- A lift slide runs up and down inside a coated sheet-steel mast. Four of these keep it centred sideways; rollers take the other direction.
- Datum: the side face of the slide's lug, 38 mm deep, with two M5 threads 18 mm apart across that depth. The mast's wall is 29.5 mm away.
- A shim of 0.5 to 2.5 mm, usually 1.5, goes between lug and guide. 1 mm of play must remain at the wall.
- Side thrust: about 270 N on the worst one, from film pull and an overhanging reel.
- Speed: 76 mm/s over 1,750 mm, greased.
- At the ends of travel, the guide's end, flush with the lug's, meets a rubber sleeve 8 mm from the lug with up to 1,700 N. The sleeve covers only 17.5 mm of the 38 mm depth, from one edge.
- 2,000 a year.

Between lug and wall there are 29.5 mm. Less 1.5 for the shim and 1 for play, 27 mm is left for a solid block. Acetal slides on the coated wall without wearing through its paint as steel would, and the shims take up what the welded mast is out.

The block covers the lug's 38 mm and is 25 mm along the mast. With 2 mm lead-ins at both ends and two screw seats, about 435 mm² still bears, so 270 N is only 0.6 MPa.

The screws' heads are sunk 2 mm below the sliding face. That much can wear away before steel touches the mast. The same two screws take the end stop, but not equally: the sleeve's middle is 1.25 mm outside one of them. That one takes 1,700 × 19.25 / 18, or about 1,800 N. This is 130 MPa in shear, and a class 8.8 screw yields at about 370.

It is milled from plate, with the holes drilled and countersunk in a jig. So simple a block doesn't earn a mould at 2,000 a year.

The part in build123d (millimetres):

```python
"""Guide. Slides, greased, on the mast's side and takes the side thrust alone. x runs out from its shim, y along the mast."""

import math
from build123d import *

MAST_X = 112
MAST_T = 2.5
MAST_TOP = 2535
MAST_IN = MAST_X - MAST_T
SLIDE_X = 80
LUG_W = 38
GUIDE_H, GUIDE_PLAY, GUIDE_SHIM_T, GUIDE_SCREW_PITCH, GUIDE_SUNK = 25, 1, 1.5, 18, 2
GUIDE_T = MAST_IN - GUIDE_PLAY - GUIDE_SHIM_T - SLIDE_X
LEFT = (1, 0, 0)
SIDES = (1, -1)
UNDER = (Align.CENTER, Align.CENTER, Align.MAX)
CLEAR = {3: 3.4, 4: 4.5, 5: 5.5, 6: 6.6, 8: 9, 10: 11, 12: 13.5, 16: 17.5}


def sin(degrees):
    return math.sin(math.radians(degrees))


def tan(degrees):
    return math.tan(math.radians(degrees))


def toward(point, way, x_dir=None):
    """A place at the point, with its z turned that way."""
    return Location(Plane(origin=point, x_dir=x_dir, z_dir=way))


def outline(points, plane=Plane.XY):
    """A face from its corners (a, b) or (a, b, radius)."""
    spots = [Vector(*p[:2]) for p in points]
    runs = []
    for k, p in enumerate(spots):
        if len(points[k]) < 3:
            runs.append([p])
            continue
        a, b = (spots[k - 1] - p).normalized(), (spots[(k + 1) % len(spots)] - p).normalized()
        half, r = a.get_angle(b) / 2, points[k][2]
        runs.append([p + a * (r / tan(half)), p + (a + b).normalized() * (r / sin(half) - r), p + b * (r / tan(half))])
    edges = []
    for run, after in zip(runs, runs[1:] + runs[:1]):
        edges += [Edge.make_three_point_arc(*run)] if len(run) > 1 else []
        edges += [Edge.make_line(run[-1], after[0])] if (run[-1] - after[0]).length > 1e-6 else []
    face = Face(Wire(edges))
    return plane * (face if face.normal_at().Z > 0 else -face)


def drill(plane, spots, d, depth=MAST_TOP + 100):
    """Holes square to the plane, right through or to a depth."""
    with Locations(plane), Locations(*spots):
        Hole(d / 2, depth)


def countersink(place, size, sunk=0):
    """The seat of an ISO 10642 head."""
    head = 2.24 * size + 2 * sunk
    with Locations(place):
        Cone(size / 2, head / 2, (head - size) / 2, align=UNDER, mode=Mode.SUBTRACT)


GUIDE_SCREWS = [side * GUIDE_SCREW_PITCH / 2 for side in SIDES]

half, lead_in = GUIDE_H / 2, 2
with BuildPart() as part:
    extrude(outline([(0, -half), (GUIDE_T - lead_in, -half), (GUIDE_T, lead_in - half), (GUIDE_T, half - lead_in), (GUIDE_T - lead_in, half), (0, half)]), LUG_W / 2, both=True)
    drill(Plane.YZ, [(0, z) for z in GUIDE_SCREWS], CLEAR[5])
    for z in GUIDE_SCREWS:
        countersink(toward((GUIDE_T, 0, z), LEFT), 5, GUIDE_SUNK)

result = part.part
```
